This is the turning platform of a palletizing robot: it carries two arm cheeks and the waist motor on a reducer. Origin: waist axis, top face; x points backward.

- Reducer case: face at z -105, 430 across, pilot 376 x 30 high, M12 threads on 402 every 22.5° except 0°. Inside turns a 240 gear, topping out at z -31.
- Motor at x 150: 180 square, pilot 114.3 x 5, M12 on 200 at 45°. Its 68 pinion must lift out.
- Cheek feet cover x -416 to 166, y ±182 to ±285: M16 at y ±250, x -355, -195, -55, 105; 12 dowels at x -393, 143.
- Cable sleeve on the axis, 100 across.
- Shell brackets on side faces y ±291, z -8: M6 at x -165, -80, 5; 8 pins at -300, 140.
- Board: M3, 82 x 52 about x -280.
- Gauge pin, 8, at (198, 198).

Also provide lifting, earthing and greasing points. Arm torque peaks at 12.2 kN m per cheek. 100 a year.

A plate alone would leave the gear no room, so the deck is a 27 mm plate with a round skirt down to the reducer. One ductile iron sand casting makes both. Welded, it would need a rolled ring and stress relief before milling.

The skirt is about 456 across, which leaves 40 mm of wall round the pilot for the M12 screws. Those screws' holes pass the full 105 height. Their heads sit in pockets 25 deep, because the motor and the cheek feet cover several of them.

The motor's hole is 72 below its pilot, so the 68 pinion lifts out with the motor. The M16 threads go right through the plate. The dowel holes stop at 21, which gives the dowels a floor.

Cast walls have 1.5° of draft, and milled faces carry 4 mm of stock. The long edges are milled to 582 across for the shell brackets. Four M20 threads near the ends take lifting eyes; an M6 and an M8 x 1 port serve the grease room, and another M6 thread takes the earth lug.

The model, in CadQuery:

```python
"""Deck."""

import math
import cadquery as cq

PITCH = {3: 0.5, 4: 0.7, 5: 0.8, 6: 1, 8: 1.25, 10: 1.5, 12: 1.75, 16: 2, 20: 2.5}
CLEAR = {3: 3.4, 4: 4.5, 5: 5.5, 6: 6.6, 8: 9, 10: 11, 12: 13.5, 16: 17.5, 20: 22}
LEAD = 1  # lead-in chamfer of seats and spigots
PILOT_ROOM = 0.1  # in the bores that take the large reducers' cases
NIPPLE_D = 6
PLUG_D = 8
PORT_L = 12
ZERO_D = 8
DRAFT = 1.5
STOCK = 4  # on cast faces that are machined
MIDDLE = [(0, 0)]


def polar(r, angle, about=(0, 0)):
    return about[0] + r * math.cos(math.radians(angle)), about[1] + r * math.sin(math.radians(angle))


def circle(d, count, first=0, about=(0, 0)):
    return [polar(d / 2, first + 360 * k / count, about) for k in range(count)]


def corners(dx, dy, about=(0, 0)):
    return [(about[0] + i * dx / 2, about[1] + j * dy / 2) for i, j in ((1, 1), (-1, 1), (-1, -1), (1, -1))]


SHOULDER = (-125, 1450)
FOOT_T = 20
EARTH_THREAD = 12
WALL_H = 760
TABLE_T = 20
PAD_T = 25
TABLE_Z = FOOT_T + WALL_H
PAD_Z = TABLE_Z + TABLE_T
BASE_Z = PAD_Z + PAD_T
BASE_H = 65
WAIST_ZERO = [polar(280, 45)]  # in base and deck
DRUM_Z = BASE_Z + BASE_H
DRUM_FLANGE = (7, 55)
DRUM_PILOT = 376
DRUM_CASE_HOLES = circle(402, 16)[1:]
MODULE = 2
WHEEL_TEETH = 118
PINION_TEETH = 32
WAIST_MOTOR = (MODULE * (WHEEL_TEETH + PINION_TEETH) / 2, 0)  # behind the shoulder, where it lifts out with the arm in place
DECK_Z, DECK_T, DECK_X, DECK_W, DECK_R = 1050, 27, (-430, 255), 590, 30
DECK_RING, DECK_PILOT_H, DECK_SINK, DECK_PASS = 456, 71, 25, 72
DECK_H = DECK_Z - DRUM_Z - DRUM_FLANGE[1]
DECK_SIDE, DECK_EYES = 291, [(x, s * y) for x, y in ((215, 250), (-390, 120)) for s in (1, -1)]  # its milled long edges; M20 threads for lifting eyes
DECK_NIPPLE, DECK_VENT, DECK_EARTH, DECK_DOWEL_DEEP = (0, 130), (0, -130), (-130, -60), 20
SLEEVE_D = 100
BOARD_AT = (-280, 0)
BOARD_HOLES = corners(82, 52)
LARGE = dict(side=180, flange=20, pilot=114.3, spigot=5, pcd=200, screw=12, shaft=35, out=55, key=(10, 8, 40), stator=135, brake=180, long=220, cap=110, plug=22, draw=12, ring=122, ring_at=0)
CHEEK_SCREWS, CHEEK_DOWELS, CHEEK_LINE, CHEEK_DOWEL = (-230, -70, 70, 230), (-268, 268), 250, 12
VENTS = [(-80, z) for z in (1044, 1008, 972)]
BRACKET_X = VENTS[0][0]
BRACKET_SCREWS, BRACKET_PINS, BRACKET_PIN, BRACKET_LINE = (-85, 0, 85), (-220, 220), 8, DECK_Z - 8  # the screws are driven through the top air slot of the shell that hangs on these brackets


def disc(d, z0, z1, at=MIDDLE):
    return cq.Workplane("XY", origin=(0, 0, z0)).pushPoints(at).circle(d / 2).extrude(z1 - z0)


def turned(profile, at=MIDDLE):
    """The solids that a profile of (radius, z) makes about z, at these points."""
    body = cq.Workplane("XZ").polyline(profile).close().revolve(360, (0, 0, 0), (0, 1, 0)).val()
    return cq.Workplane("XY").pushPoints(at).eachpoint(lambda loc: body.moved(loc))


def seat(d, face, floor, at=MIDDLE, lead=LEAD):
    """A bore from a face to a floor, with its lead-in."""
    way = math.copysign(lead, floor - face)
    return turned([(0, face - way), (d / 2 + 2 * lead, face - way), (d / 2, face + way), (d / 2, floor), (0, floor)], at)


def tapped(d, face, to, at=MIDDLE):
    """A blind thread; its core hole goes two pitches further."""
    core, past = (d - PITCH[d]) / 2, to + math.copysign(2 * PITCH[d], to - face)
    return turned([(0, face), (d / 2, face), (d / 2, to), (core, to), (core, past), (0, past)], at)


def port(d, face, to, at):
    """A grease way with a thread at its mouth."""
    return disc(d - 1, face, to, [at]).union(disc(d, face, face + math.copysign(PORT_L, to - face), [at]))


DECK_MOTOR_HOLES = circle(LARGE["pcd"], 4, 45, WAIST_MOTOR)
DECK_CHEEK_HOLES, DECK_DOWELS = [[(SHOULDER[0] + x, s * CHEEK_LINE) for s in (-1, 1) for x in row] for row in (CHEEK_SCREWS, CHEEK_DOWELS)]
DECK_BRACKET_HOLES, DECK_PINS = [[(BRACKET_X + x, BRACKET_LINE - DECK_Z) for x in row] for row in (BRACKET_SCREWS, BRACKET_PINS)]
DECK_EDGE_THREAD, DOWEL_DEEP = 15, 11
DECK_BOARD_HOLES = [(BOARD_AT[0] + x, BOARD_AT[1] + y) for x, y in BOARD_HOLES]


def deck_casting():
    """Origin in the finished top face, which lies STOCK below the cast one."""
    room = DRUM_PILOT / 2 - STOCK
    outline = cq.Sketch().rect(DECK_X[1] - DECK_X[0], DECK_W).vertices().fillet(DECK_R)
    plate = (
        cq.Workplane("XY", origin=(sum(DECK_X) / 2, 0, 0))
        .placeSketch(outline)
        .extrude(DECK_T + STOCK, taper=DRAFT)
        .mirror("XY")
        .translate((0, 0, STOCK))
    )
    ring = (
        cq.Workplane("XY")
        .circle(DECK_RING / 2 + 3)
        .extrude(DECK_H + 2 * STOCK, taper=DRAFT)
        .mirror("XY")
        .translate((0, 0, STOCK))
    )
    cavity = (
        cq.Workplane("XY", origin=(0, 0, -DECK_H - STOCK))
        .circle(room)
        .extrude(DECK_H + STOCK - DECK_T, taper=DRAFT)
        .faces(">Z")
        .edges()
        .fillet(5)
    )
    # the inside corner between ring and plate
    corner = cq.Vertex.makeVertex(-DECK_RING / 2, 0, -DECK_T)
    return plate.union(ring).cut(cavity).edges().sort(lambda edge: edge.distance(corner))[0].fillet(5)


# top, bottom and long edges are milled
milled = cq.Workplane("XY", origin=(0, 0, -DECK_H)).rect(2 * DECK_W, 2 * DECK_SIDE).extrude(DECK_H)

deck = (
    deck_casting()
    .intersect(milled)
    .cut(seat(DRUM_PILOT + PILOT_ROOM, -DECK_H, DECK_PILOT_H - DECK_H))
    .cut(seat(SLEEVE_D, 0, -DECK_T - 1))
    .cut(seat(LARGE["pilot"], 0, -LARGE["spigot"] - 2, [WAIST_MOTOR]))
    .cut(disc(DECK_PASS, 0, -DECK_T - 8, [WAIST_MOTOR]))
    .cut(disc(CLEAR[12], 0, -DECK_H, DRUM_CASE_HOLES))
    .cut(disc(20, 0, -DECK_SINK, DRUM_CASE_HOLES))
    .cut(tapped(12, 0, -18, DECK_MOTOR_HOLES))
    .cut(disc(16, 0, -DECK_H, DECK_CHEEK_HOLES))
    .cut(disc(CHEEK_DOWEL, 0, -DECK_DOWEL_DEEP - 1, DECK_DOWELS))
    .cut(disc(20, 0, -DECK_T, DECK_EYES))
    .cut(disc(ZERO_D, 0, -DECK_T, WAIST_ZERO))
)
for side in (1, -1):
    threads = tapped(6, side * DECK_SIDE, side * (DECK_SIDE - DECK_EDGE_THREAD), DECK_BRACKET_HOLES)
    pins = disc(BRACKET_PIN, side * DECK_SIDE, side * (DECK_SIDE - DOWEL_DEEP), DECK_PINS)
    deck = deck.cut(threads.rotate((0, 0, 0), (1, 0, 0), 90)).cut(pins.rotate((0, 0, 0), (1, 0, 0), 90))
deck = (
    deck.cut(port(NIPPLE_D, 0, -DECK_T, DECK_NIPPLE))
    .cut(port(PLUG_D, 0, -DECK_T, DECK_VENT))
    .cut(tapped(6, 0, -EARTH_THREAD, [DECK_EARTH]))
    .cut(tapped(3, 0, -8, DECK_BOARD_HOLES))
)

result = deck
```
